A small worm drives each of the five digits of a prosthetic hand. Its shaft has a 2.4 mm hardened journal at the lower end, and we need the bearing for it.

The bearing goes into a reamed 4.2 mm hole in an aluminium limb 2 mm thick, and is pushed in from the worm's side. The limb's face is the datum. The worm's hardened end face stands 0.55 mm above it and spans diameters from 3 to 5.5 mm. The worm pushes along its axis toward the limb with up to 130 N, and the bearing must take that thrust as well as the side load. With the worm in that place, about 0.05 mm of play should remain under it.

Speed is about 470 rpm, in bursts of a second. The grease is MoS2, packed once. With the digit open, the far side of the limb lies about 2 mm from the knuckle block, and the motor's leads run between them, so nothing may stand out there by more than 0.3 mm. That makes 300 a year.

A ball bearing doesn't fit in 4.2 mm round a 2.4 mm journal with that thrust, so this is a plain flanged bush. Phosphor bronze runs well against hardened steel in grease.

The flange is 0.5 mm thick. It fills the gap under the worm except for the 0.05 mm of play, and keeps the steel off the aluminium. It is 5.4 mm across. Where it meets the worm's face it has about 13 mm², so 130 N presses it with 10 MPa, which is modest for short bursts.

The body is 4.22 mm, a 0.02 mm press in its hole, and 2 mm long, so it ends flush with the limb. The bore is reamed to 2.47 mm, 0.07 mm over the journal. The press closes it by nearly 0.01 mm, which leaves about 0.06 mm. Seat, flange and reamed bore are turned in one chucking, so that they are true to each other.

The model, in FreeCAD:

```python
"""Foot bush. z = 0 is the limb's face; +z points into the limb, away from the worm."""

import FreeCAD as App
import Part
from FreeCAD import Vector

SHAFT_FOOT_D = 2.4
START, END = -0.5, 2
FLANGE_R = 5.4 / 2
OUTER_R = 4.22 / 2
INNER_R = (SHAFT_FOOT_D + 0.07) / 2
CHAMFER = 0.15

# Corners (r, z) of a turned piece, with its outside edges chamfered.
half_section = [
    (INNER_R + CHAMFER, START),
    (FLANGE_R - CHAMFER, START),
    (FLANGE_R, START + CHAMFER),
    (FLANGE_R, -CHAMFER),
    (FLANGE_R - CHAMFER, 0),
    (OUTER_R, 0),
    (OUTER_R, END - CHAMFER),
    (OUTER_R - CHAMFER, END),
    (INNER_R + CHAMFER, END),
    (INNER_R, END - CHAMFER),
    (INNER_R, START + CHAMFER),
]

points = [Vector(r, 0, z) for r, z in half_section]
outline = Part.Face(Part.makePolygon(points + points[:1]))
bush = outline.revolve(Vector(0, 0, 0), Vector(0, 0, 1), 360)

result = bush
Part.show(result)
```
